Customers of a linear stage add a home switch and two limit switches, and set them by hand along the travel. They need a carrier for them on the stage's side.

- The stage's side is a flat steel wall, 150 mm long and 29 high. It has two M2.5 threads, 4.8 deep, 100 apart, midway along it and 14.5 above the bed.
- The fixing screws are M2.5 x 4, with heads 4.5 across and 2.5 high.
- Each switch is held by two M3 screws, 7 apart, in a loose threaded plate that must slide and not turn.
- The outermost two switches must reach at least 62 mm apart.
- The carrier must not stand past the wall's ends, and should add little width.
- Loads are those of small switches and their leads.
- Indoors, handled by the customer; 10,000 a year.

A constant section with a slot does all of this, so I extrude it in 6063-T6, saw it to length, drill two holes in a jig and anodise it.

The section is 8.5 x 5 mm with 1 mm walls. Inside is a slot 6.5 wide and 3 high, open at the top by 5 mm. The lips hold the threaded plates and let them slide. The opening passes the 4.5 mm heads of the fixing screws, and at 2.5 mm high they lie wholly inside the slot. Through the 1 mm floor an M2.5 x 4 screw still has 3 mm of thread in the wall.

The holes are 2.9 mm, 100 apart. Between the two heads the slot is free over about 95 mm. The plates can't pass the heads, so they must be slid in before the rail is screwed on. A length of 146 mm keeps it 2 mm inside each end of the wall.

The part in build123d (millimetres):

```python
"""Sensor rail, drawn lying on its floor: z counts outward from the stage's wall, and y runs along the rail from its middle."""

from build123d import *

CLEAR = {2.5: 2.9, 3: 3.4, 5: 5.5}  # ISO 273 medium
SENSOR_HOLE_PITCH = 100
SENSOR_L, SENSOR_W, SENSOR_H, SENSOR_WALL, SENSOR_OPENING, SENSOR_R = 146, 8.5, 5, 1, 5, 0.4
STANDING = (Align.CENTER, Align.MIN)


def across(y):
    """The plane square to the rail at y, drawn in x and z; it faces -y."""
    return Plane.XZ.offset(-y)


def sensor_section():
    with BuildSketch() as section:
        RectangleRounded(SENSOR_W, SENSOR_H, SENSOR_R, align=STANDING)
        with Locations((0, SENSOR_WALL)):  # slot for the sensors' M3 nut plates
            RectangleRounded(SENSOR_W - 2 * SENSOR_WALL, SENSOR_H - 2 * SENSOR_WALL, SENSOR_R, align=STANDING, mode=Mode.SUBTRACT)
        with Locations((0, SENSOR_H)):
            Rectangle(SENSOR_OPENING, SENSOR_H, mode=Mode.SUBTRACT)
    return section.sketch


with BuildPart() as rail:
    extrude(across(0) * sensor_section(), amount=SENSOR_L / 2, both=True)
    with GridLocations(0, SENSOR_HOLE_PITCH, 1, 2):
        Hole(CLEAR[2.5] / 2)

result = rail.part
```
